Two fingers of a bomb disposal robot close on an object with their faces parallel. Each finger ends in a flat stainless steel face, 19.2 mm wide and 24 mm high, which needs a gripping surface.

Requirements:
- Hold a 5 kg object when each finger presses with only 136 N; the most it presses is 330 N.
- With the fingers fully shut, the two steel faces are still 10.7 mm apart. The gripping surfaces must then meet under pressure, so that thin things are held.
- Centre round bars and pipes of 10 to 40 mm diameter that lie square to the plane in which the fingers move.
- Stay on the steel in rain and when hosed down.
- Two go on each robot: 60 a year.

Holding 5 kg takes 49 N of friction from two faces at 136 N, a coefficient of 49 / 272 = 0.18. Natural rubber gives that with a good margin and moulds itself to rough objects.

The pad is 6 mm thick. Two make 12 mm against the 10.7 mm left between the steel faces, so each is squeezed by about 0.7 mm when the fingers shut. It is 19 mm wide and 24 mm high, which fills the flat steel, and its plain back gives the whole area for bonding.

A V-groove 19 mm wide and 4.5 mm deep crosses the face. Its flanks touch pipes up to 44 mm across inside the groove, and bars down to about 8 mm before the pads meet. That leaves 1.5 mm of rubber under the V and a 2.5 mm flat strip above and below for flat things.

The section is the same right across, so a simple two-part press mould forms it.

The model, in CadQuery:

```python
"""Grip pad."""

import cadquery as cq

TIP_T = 22
SHOE_Z = (112, 136)
SHOE_T = 1.5
PAD_T = 6
PAD_VEE = (19, 4.5)  # width and depth of the groove that centres a pipe


def make_grip_pad():
    """Its height along x, its back on y = 0 and its grooved face toward -y."""
    half, high, (wide, deep) = TIP_T / 2 - SHOE_T, SHOE_Z[1] - SHOE_Z[0], PAD_VEE
    return (
        cq.Workplane("XY")
        .polyline([
            (0, 0),
            (0, -PAD_T),
            ((high - wide) / 2, -PAD_T),
            (high / 2, deep - PAD_T),
            ((high + wide) / 2, -PAD_T),
            (high, -PAD_T),
            (high, 0),
        ])
        .close()
        .extrude(half, both=True)
    )


result = make_grip_pad()
```
